Two of these connect the AAA cells of a toy to its leads, one at a plus end and one at a minus end. Heights are from the cell's axis, depths from the box's end wall.
- Groove: the contact slides in upward. It is 0.9 mm deep, with room for 4.7 mm either side of the axis and heights from -5.4 to 8.5.
- Lips in front of the groove stop the cell's shoulder at depth 2. They leave 3.7 mm free either side of the axis.
- The lowest plus cap stands only 0.8 mm out of its cell.
- At the minus end a coil spring, 3.4 mm inside, will be soldered on and must sit centred.
- A slot in the box's roof, 3.2 mm wide, leads outside at height 10.1. A thin lead is soldered there.
- 0.3 A at most, 3 V.
- 120,000 a year; the same part at both places.

Sheet steel 0.3 mm thick, stamped and nickel plated, solders well and costs little at this number. The plate is 9.2 mm wide and 13.3 mm high, so it slides into the groove with some play.

A dome pressed into it does both jobs. It rises 1.1 mm, so its top is at depth 1.4. The lowest plus cap comes to depth 2 - 0.8 = 1.2, and the two meet with 0.2 mm to spare. A cell put in the wrong way round has no cap there, and its flat end stops on the lips. At its foot the dome is 3.4 mm across, which centres the spring at the minus end.

A 3 mm tab passes through the slot. Once the plate is in, the tab is bent over the box's wall, and that locks the contact without a screw. A 1.2 mm eye near its tip holds the lead for soldering.

The part in CadQuery (millimetres):

```python
"""Cell contact, drawn lying on its back: y is the height from the cell's axis, z the depth from the box's end wall."""

import cadquery as cq

CELL_Z = 154.5
CELL_ROOF = 163
CONTACT_T, CONTACT_HALF, CONTACT_SPAN, CONTACT_CORNER = 0.3, 4.6, (-5, 8.3), 0.5  # about the cell's axis
DOME_D, DOME_H = 1.2, 1.1  # it reaches the lowest plus cap of IEC R03 past the lips, or centres the spring for the minus end
TAB_W, TAB_KNEE, TAB_R, TAB_RUN, TAB_EYE = 3, CELL_ROOF + 1.6 - CELL_Z, 0.3, 4.2, (1.2, 1.3)  # the eye's diameter and its distance from the tip


# A plate that stands in grooves at the cell box's end, with a dome for the cell and one tab.
plate = (
    cq.Workplane("XY", origin=(0, sum(CONTACT_SPAN) / 2, 0))
    .rect(2 * CONTACT_HALF, CONTACT_SPAN[1] - CONTACT_SPAN[0])
    .extrude(CONTACT_T)
    .edges("|Z")
    .fillet(CONTACT_CORNER)
)
dome = cq.Workplane(obj=cq.Solid.makeCone(DOME_D / 2 + DOME_H, DOME_D / 2, DOME_H))

# Once the plate is in, its tab is bent over the box's wall.
outer = TAB_R + CONTACT_T
tab = (
    cq.Workplane("YZ")
    .moveTo(CONTACT_SPAN[1], 0)
    .lineTo(TAB_KNEE, 0)
    .tangentArcPoint((TAB_R, -TAB_R))
    .line(0, -TAB_RUN)
    .line(CONTACT_T, 0)
    .line(0, TAB_RUN)
    .tangentArcPoint((-outer, outer))
    .lineTo(CONTACT_SPAN[1], CONTACT_T)
    .close()
    .extrude(TAB_W / 2, both=True)
)
eye = (
    cq.Workplane("XZ", origin=(0, TAB_KNEE, 0))
    .center(0, TAB_EYE[1] - TAB_R - TAB_RUN)
    .circle(TAB_EYE[0] / 2)
    .extrude(-2)
)

result = plate.union(dome.translate((0, 0, CONTACT_T))).cut(dome).union(tab).cut(eye)
```
